Two angular contact bearings carry a robot's roll shaft, and their preload has to come out at about 1 kN although the castings and shafts vary. The fitter gauges the gap at the rear bearing and needs a ring that fills it and 0.04 mm more.

On one side of the gap is the bearing's inner ring, 80 mm in bore. On the other is a clamp ring with a flat step, 85 mm outside, and a 79.97 mm spigot that passes through the gap. The gap is nominally 1.76 mm. A seal's rim, 86 mm in bore, stands round the place, and nothing may touch it.

The ring turns with the shaft, lies on the dry side of the seal inside a closed housing, and sees little beyond the preload. One per robot makes 300 a year, each matched to its own gap.

Since every gap differs, I don't aim for a finished thickness. The blank is a flat ring cut by laser from 2 mm mild steel sheet, and each one is surface ground to the gauged gap plus 0.04 mm, nominally 1.8 mm. Grinding also makes the faces parallel, which matters more than the figure itself: a wedge would tilt the bearing's ring.

The bore is 80.3 mm, so the ring drops over the spigot and lies flat without being centred by force. The outside is 85 mm, level with the clamp ring's step and clear of the seal's 86 mm rim.

This leaves a face of about 610 mm². Under 1 kN the pressure is 1.6 MPa, so soft steel neither yields nor needs hardening. There are no holes or tabs, because the clamp ring traps the shim.

CAD program (CadQuery, mm):

```python
"""Preload shim."""

import cadquery as cq

TAIL_BEARING = (80, 100, 10)
PRELOAD_SHIM = 1.8
TAIL_SEAL = (85, 100, 7)

result = (
    cq.Workplane("XY")
    .circle(TAIL_SEAL[0] / 2)
    .circle((TAIL_BEARING[0] + 0.3) / 2)
    .extrude(PRELOAD_SHIM)
)
```
